Bolted to a milling table, lying or standing, this part carries a rotary table. Sizes in mm; datum: platter axis, back at z 0, handwheel to the left. Platter: 200 across, resting at z 64, journal 48, a 59 thrust ring at z 23 from behind. Gear: 140 across, z 30.5 to 44.5. Worm carrier: 37 across, from the left, 82.1 below the axis at z 34, flange seat 120 out; its worm ends 18 past the axis, in oil. Fittings: four M4 on a 47 circle, the first 22.5° above the front; M8 lock and 8 oiler from the front, 109 and 87 out; M6 stop from below, 109 out, z 21.5. Clamps: M10, radius 111, 159° and 339° from the right. Pointer: two M4, z 46.5, 180° and 191°. Sole: 135 below the axis; machine keys 14, bolts M12 to M16. Load 60 Nm; 80 kg lying, 40 kg standing. 1,500 a year.

Two mounting faces, a gear room and a long side bore in one stiff piece call for sand-cast iron, with 1 degree of draft and 3 mm fillets. A core forms the room round the gear, 160 mm across at the top, which leaves a ring 20 mm wide to carry the platter. Inside it stands a 76 mm hub, giving the journal 35 mm of bore with a wall of about 13 mm.

The carrier's bore is blind and ends 22 mm past the platter's axis, 4 mm beyond the worm. With a raised trough in the room's floor it holds the oil.

The foot is 200 mm wide and has two 17 mm slots, 36 mm long, for different T-slot pitches. For lying down there is a lug with an open 17 mm slot, and a pocket 18 mm deep in the sole for a strap clamp. Keyways 14 mm wide cross the back and run along the sole. The clamps stand on pads grown out of the round drum, which give their M10 threads 22 mm of depth.

The part in CadQuery (millimetres):

```python
"""Body."""

import cadquery as cq
from math import asin, atan2, cos, degrees, hypot, radians, sin, tan

TABLE_D = 200
CENTRE_H = 135
CROWN_H = 242
EDGE = 0.5
PITCH = {4: 0.7, 5: 0.8, 6: 1, 8: 1.25, 10: 1.5, 15: 1, 30: 1.5}
MODULE = 1.5
TEETH = 90
WORM_PD = 25
LEAD_ANGLE = asin(MODULE / WORM_PD)
WHEEL_PD = TEETH * MODULE / cos(LEAD_ANGLE)
CENTRES, WORM_Z = (WHEEL_PD + WORM_PD) / 2, 37.5  # the 74 mm dials on the handwheel's shaft clear the back face by 0.5 mm
ECC, ECC_ANGLE = 4, 30  # the shaft's offset in the carrier
OFFSET = (ECC * cos(radians(ECC_ANGLE)), ECC * sin(radians(ECC_ANGLE)))
CARRIER_Y, CARRIER_Z = -CENTRES - OFFSET[1], WORM_Z - OFFSET[0]
DRAFT, ROUND, SOFT, LUG_R, WAIST_R = 1, 3, 2, 9, 30
LEAN = tan(radians(DRAFT))
FACE_Z, BLOCK_Z, FLANGE_Z, BASE_W, BLOCK_H = 64, 63, 20, 200, 90
FOOT_Z, FOOT_H, SCOOP_R, SCOOP_H, FOOT_EDGE = 102, 20, 120, 10, 1.5
BOLT_SLOT, FOOT_SLOT_L, FOOT_SLOT_X, FOOT_SLOT_Z = 17, 36, 68, 83  # for M12 to M16 bolts
LUG_W, LUG_H, LUG_SLOT_H, SEAT_W, SEAT_Z = 87, 265, 254, 26, 27
BOSS_D, BOSS_S = 57, 120
CLAMP_ANGLES, CLAMP_R, CLAMP_W, PAD_R, PAD_Z = (159, 339), 111, 30, 123, 42
ROOM_D, ROOM_Z, HUB_D, HUB_Z = 160, 17, 76, 58  # gear room and bearing hub
REAR_D, REAR_Z = 62, 23
TROUGH_Y, TROUGH_Z, BORE_END_S = -56, 27, -22  # the blind carrier bore holds an oil bath round the worm, lying or standing
POCKET_W, POCKET_Z, POCKET_DEEP, RIB_W, RIB_H = 96, (11, 43), 18, 29, 4.5
KEYWAY_W, KEYWAY_DEEP, KEY_TAP, BACK_KEY_TAP = 14, 4, 8, 6  # for 14 mm locating keys; the holes in the back end short of the oil bath
UPPER_KEYWAY_H, LOWER_KEYWAY_H, CROSS_KEYWAY_H, CROSS_KEYWAY_X = 212, 69, 33, (-53, 27)
BACK_KEYS_H, SOLE_KEYS_Z = (52, 224), (10, 82)  # the front key's hole runs through into the scoop
LOCK_S = 109
OILER_S = 87
BODY_OILER = 8
OIL_WAY = 5
STOP_OFFSET = 12.5
STOP_TAP = 21
OIL_R = 86
OIL_GROOVE = 1
SPINDLE_D = 48
CARRIER_D = 37
RETAINER_PCD = 47
RETAINER_SCREWS = 4
RETAINER_TAP = 9
POINTER_ANGLE = 185.5
POINTER_Z = 46.5
POINTER_SCREW_ANGLE = 5.5
POINTER_TAP = 9
SOLE = cq.Workplane("XZ", origin=(0, -CENTRE_H, 0))
BOSS = cq.Workplane(cq.Plane((0, CARRIER_Y, CARRIER_Z), (0, 0, 1), (-1, 0, 0)))


def polar(r, angle):
    return r * cos(radians(angle)), r * sin(radians(angle))


def circle_of(d, count):
    """Places on a bolt circle that straddles the X axis."""
    return [polar(d / 2, (k + 0.5) * 360 / count) for k in range(count)]


def drum_d(z):
    return TABLE_D + 2 * (FACE_Z - z) * tan(radians(DRAFT))


def on_drum(angle):
    """A place on the body's drafted drum, so many degrees from the pointer's middle."""
    turn = cq.Location((0, 0, 0), (0, 0, 1), POINTER_ANGLE + angle)
    skin = cq.Location((drum_d(POINTER_Z) / 2, 0, POINTER_Z), (0, 1, 0), 90 - DRAFT)
    return cq.Workplane(cq.Plane(turn * skin))


def step(d, z0, z1, c0=0, c1=0):
    """One diameter of a turned outline, with its chamfers (negative in a bore)."""
    return [(d - 2 * c0, z0)] * bool(c0) + [(d, z0 + abs(c0)), (d, z1 - abs(c1))] + [(d - 2 * c1, z1)] * bool(c1)


def turned(outside):
    """Revolves what lies within an outline of (diameter, z), with z rising."""
    points = [(0, outside[0][1])] + [(d / 2, z) for d, z in outside] + [(0, outside[-1][1])]
    return cq.Workplane("XZ").polyline(points).close().revolve(360, (0, 0, 0), (0, 1, 0))


def drilled(part, place, d, depth):
    return part.cut(place.circle(d / 2).extrude(-depth))


def pilot_depth(m, depth):
    return depth + 3 * PITCH[m]


def tapped(part, place, m, depth):
    part = drilled(part, place, m, depth)
    return drilled(part, place, m - PITCH[m], pilot_depth(m, depth))


def nearest_edge(part, point):
    """Selects the edge that passes nearest a point."""
    spot = cq.Vertex.makeVertex(*point)
    return part.newObject([min(part.edges().vals(), key=spot.distance)])


def pocket():
    """The blind cored pocket in the sole, which takes a strap clamp when the table lies on its back."""
    low, high = POCKET_Z
    outline = (
        cq.Sketch()
        .push([(0, (low + high) / 2)])
        .rect(POCKET_W, high - low)
        .push([(0, low)])
        .rect(RIB_W, 2 * RIB_H, mode="s")
        .reset()
        .vertices("<X or >X")
        .fillet(ROUND)
        .reset()
        .vertices(cq.selectors.BoxSelector((-RIB_W, 0, -1), (RIB_W, high, 1)))
        .fillet(SOFT + 0.2)
        .reset()
    )
    return SOLE.placeSketch(outline).extrude(-POCKET_DEEP).faces(">Y").edges().fillet(SOFT)


def base_block():
    """The block round the worm, and the scooped foot."""
    middle = cq.Workplane(origin=(0, -CENTRE_H, 0))
    outline = cq.Sketch().rect(BASE_W, 2 * BLOCK_H).vertices().fillet(2 * ROUND).reset()
    block = middle.placeSketch(outline).extrude(BLOCK_Z, taper=DRAFT)
    scoop = turned([(2 * (SCOOP_R - FOOT_Z * LEAN), 0), (2 * SCOOP_R, FOOT_Z)])
    foot = (
        middle.rect(BASE_W, 2 * (FOOT_H + FOOT_Z * LEAN))
        .extrude(FOOT_Z, taper=DRAFT)
        .cut(scoop.translate((0, SCOOP_H + SCOOP_R - CENTRE_H, 0)))
    )
    base = block.union(foot).cut(SOLE.rect(2 * BASE_W, 4 * FOOT_Z).extrude(CENTRE_H))
    foot_seam = cq.selectors.BoxSelector(
        (-BASE_W, 1 - CENTRE_H, BLOCK_Z - 0.1), (BASE_W, FOOT_H + ROUND - CENTRE_H, BLOCK_Z + 0.1)
    )
    base = base.edges(foot_seam).fillet(ROUND + 1)
    base = nearest_edge(base, (0, BLOCK_H - CENTRE_H - BLOCK_Z * LEAN, BLOCK_Z)).fillet(SOFT)
    return base.faces(">Z").edges("not <Y").chamfer(FOOT_EDGE)


def back_flange():
    """The round flange and its lug, with the raised seat for the bolt."""
    lug_top = LUG_H - CENTRE_H
    slot_y = LUG_SLOT_H - CENTRE_H
    back = (
        cq.Sketch()
        .circle(CROWN_H - CENTRE_H)
        .push([(0, lug_top / 2)])
        .rect(LUG_W, lug_top)
        .push([(0, -(CENTRE_H - FOOT_H) / 2)])
        .rect(BASE_W, CENTRE_H - FOOT_H)
        .reset()
        .clean()
        .vertices(cq.selectors.BoxSelector((-BASE_W, LUG_W / 2, -1), (BASE_W, LUG_H, 1)))
        .fillet(LUG_R)
        .reset()
        .vertices(cq.selectors.BoxSelector((-BASE_W, CARRIER_Y + 1, -1), (BASE_W, -1, 1)))
        .fillet(WAIST_R)
        .reset()
    )
    flange = cq.Workplane().placeSketch(back).extrude(FLANGE_Z, taper=DRAFT)
    flange = flange.faces(">Z").edges().fillet(SOFT)
    seat = (
        cq.Workplane(origin=(0, 0, FLANGE_Z - ROUND))
        .moveTo(-SEAT_W / 2, lug_top - EDGE)
        .lineTo(-SEAT_W / 2, slot_y)
        .threePointArc((0, slot_y - SEAT_W / 2), (SEAT_W / 2, slot_y))
        .lineTo(SEAT_W / 2, lug_top - EDGE)
        .close()
        .extrude(SEAT_Z - FLANGE_Z + ROUND, taper=5 * DRAFT)
    )
    flange = flange.union(seat).faces(">Z").edges().fillet(SOFT / 2)
    slot = (
        cq.Workplane(origin=(0, lug_top, 0))
        .slot2D(2 * (LUG_H - LUG_SLOT_H) + BOLT_SLOT, BOLT_SLOT, 90)
        .extrude(SEAT_Z, taper=-DRAFT)
    )
    flange = flange.cut(slot)
    return blend_into_drum(flange, FLANGE_Z, FLANGE_Z + 2 * ROUND, (0, TABLE_D / 2, FLANGE_Z), ROUND)


def blend_into_drum(part, low, high, near, radius):
    """Adds a stretch of the drum, a hair under its skin, and fillets the seam that passes near a point."""
    part = part.union(turned([(drum_d(z) - 0.1, z) for z in (low, high)]))
    return nearest_edge(part, near).fillet(radius)


def clamp_pad():
    outline = cq.Sketch().rect(CLAMP_W, CLAMP_W).vertices().fillet(ROUND).reset()
    pad = (
        cq.Workplane(origin=(CLAMP_W / 2 - PAD_R, 0, PAD_Z))
        .placeSketch(outline)
        .extrude(FACE_Z + 1 - PAD_Z, taper=DRAFT)
        .faces("<Z")
        .edges()
        .fillet(SOFT)
    )
    pad = blend_into_drum(pad, PAD_Z - 2 * ROUND, FACE_Z + 1, (-TABLE_D / 2, 0, PAD_Z), ROUND)
    room = cq.Workplane().box(PAD_R, 1.5 * CLAMP_W, FACE_Z, centered=(False, True, False))
    return pad.intersect(room.translate((-PAD_R, 0, 0)))


def gear_room():
    """The ring-shaped room round the hub; its floor rises under the worm to form the oil trough."""
    section = [
        (HUB_D / 2, ROOM_Z),
        (ROOM_D / 2 - 2 * LEAN * (FACE_Z - ROOM_Z), ROOM_Z),
        (ROOM_D / 2, FACE_Z),
        (0, FACE_Z),
        (0, HUB_Z),
        (HUB_D / 2 - 2 * LEAN * (HUB_Z - ROOM_Z), HUB_Z),
    ]
    trough = (
        cq.Workplane(origin=(0, TROUGH_Y - ROOM_D / 4, 0))
        .rect(ROOM_D, ROOM_D / 2)
        .extrude(TROUGH_Z, taper=2 * DRAFT)
    )
    return (
        cq.Workplane("XZ")
        .polyline(section)
        .close()
        .revolve(360, (0, 0, 0), (0, 1, 0))
        .cut(trough)
        .edges()
        .filter(lambda e: ROOM_Z - 1 <= e.Center().z <= TROUGH_Z + 1)
        .fillet(ROUND)
    )


def body_casting():
    """The casting's shape, without machining stock. Z is the platter's axis, Y is up."""
    r = BOSS_D / 2
    foot_w = r / cos(radians(DRAFT)) + CARRIER_Z * LEAN
    side_z, side_y = r * sin(radians(DRAFT)), r * cos(radians(DRAFT))
    boss = (
        BOSS.workplane(offset=OILER_S)
        .moveTo(-CARRIER_Z, -foot_w)
        .lineTo(side_z, -side_y)
        .threePointArc((r, 0), (side_z, side_y))
        .lineTo(-CARRIER_Z, foot_w)
        .close()
        .extrude(BOSS_S - OILER_S)
    )
    casting = base_block().union(boss)
    casting = nearest_edge(casting, (-BASE_W / 2, CARRIER_Y - BOSS_D / 2, CARRIER_Z / 2)).fillet(SOFT)
    casting = casting.union(turned([(drum_d(z), z) for z in (0, FACE_Z + ROUND)]))
    casting = nearest_edge(casting, (0, -TABLE_D / 2, BLOCK_Z)).fillet(ROUND)
    casting = casting.cut(turned(step(TABLE_D + 4 * ROUND, FACE_Z, FACE_Z + 2 * ROUND)))
    casting = casting.union(back_flange())
    pad = clamp_pad()
    for angle in CLAMP_ANGLES:
        casting = casting.union(pad.rotate((0, 0, 0), (0, 0, 1), angle - 180))
    return casting.cut(gear_room())


BACK_KEYWAYS = [((0, LUG_H - CENTRE_H), (0, UPPER_KEYWAY_H - CENTRE_H)), ((0, -CENTRE_H - KEYWAY_W), (0, LOWER_KEYWAY_H - CENTRE_H)),
                tuple((x, CROSS_KEYWAY_H - CENTRE_H) for x in CROSS_KEYWAY_X)]
BODY_BORE = step(REAR_D, 0, REAR_Z) + step(SPINDLE_D, REAR_Z, HUB_Z, 0, -EDGE)
RETAINER_HOLES = circle_of(RETAINER_PCD, 2 * RETAINER_SCREWS)[::2]  # turned clear of the lock screw and the mesh stop
STOP_MOUTH = CENTRE_H + CARRIER_Y - BOSS_D / 2 - EDGE

body = body_casting().cut(pocket()).cut(turned(BODY_BORE))

# oil groove in the ring face
body = body.cut(
    cq.Workplane("XZ").moveTo(OIL_R, FACE_Z).polygon(4, 2 * OIL_GROOVE).revolve(360, (0, 0, 0), (0, 1, 0))
)

for (ax, ay), (bx, by) in BACK_KEYWAYS:
    body = body.cut(
        cq.Workplane(origin=((ax + bx) / 2, (ay + by) / 2, 0))
        .slot2D(hypot(bx - ax, by - ay) + KEYWAY_W, KEYWAY_W, degrees(atan2(by - ay, bx - ax)))
        .extrude(KEYWAY_DEEP)
    )
back = cq.Workplane(cq.Plane((0, 0, KEYWAY_DEEP), (1, 0, 0), (0, 0, -1)))  # its Y points down
body = tapped(body, back.pushPoints([(0, CENTRE_H - h) for h in BACK_KEYS_H]), 5, BACK_KEY_TAP)

body = body.cut(SOLE.rect(KEYWAY_W, 2 * FOOT_Z).extrude(-KEYWAY_DEEP))
sole_keys = SOLE.workplane(offset=-KEYWAY_DEEP).pushPoints([(0, z) for z in SOLE_KEYS_Z])
body = tapped(body, sole_keys, 5, KEY_TAP)
stop = SOLE.workplane(offset=-STOP_MOUTH).pushPoints([(-LOCK_S, CARRIER_Z - STOP_OFFSET)])
body = tapped(body, stop, 6, STOP_TAP)
body = body.cut(
    SOLE.pushPoints([(-FOOT_SLOT_X, FOOT_SLOT_Z), (FOOT_SLOT_X, FOOT_SLOT_Z)])
    .slot2D(FOOT_SLOT_L, BOLT_SLOT)
    .extrude(-FOOT_H - ROUND)
)

boss_face = BOSS.workplane(offset=BOSS_S)
body = drilled(body, boss_face, CARRIER_D, BOSS_S - BORE_END_S)
body = body.cut(
    cq.Workplane(
        obj=cq.Solid.makeCone(
            CARRIER_D / 2 + EDGE, CARRIER_D / 2, EDGE, cq.Vector(-BOSS_S, CARRIER_Y, CARRIER_Z), cq.Vector(1, 0, 0)
        )
    )
)
body = tapped(body, boss_face.pushPoints(RETAINER_HOLES), 4, RETAINER_TAP)

clamps = cq.Workplane(origin=(0, 0, FACE_Z)).pushPoints([polar(CLAMP_R, angle) for angle in CLAMP_ANGLES])
body = drilled(body, clamps, 10, FACE_Z - PAD_Z)
body = drilled(body, cq.Workplane(origin=(-LOCK_S, CARRIER_Y, BLOCK_Z)), 8, BLOCK_Z - CARRIER_Z)

oiler = cq.Workplane(origin=(-OILER_S, CARRIER_Y, BLOCK_Z))
body = drilled(body, oiler, BODY_OILER, BODY_OILER + EDGE)
body = body.cut(  # the drill's point stops the oiler
    cq.Workplane(
        obj=cq.Solid.makeCone(
            BODY_OILER / 2,
            0,
            0.3 * BODY_OILER,
            cq.Vector(-OILER_S, CARRIER_Y, BLOCK_Z - BODY_OILER - EDGE),
            cq.Vector(0, 0, -1),
        )
    )
)
body = drilled(body, oiler, OIL_WAY, BLOCK_Z - CARRIER_Z)

for angle in (-POINTER_SCREW_ANGLE, POINTER_SCREW_ANGLE):
    body = tapped(body, on_drum(angle), 4, POINTER_TAP)

result = body
```
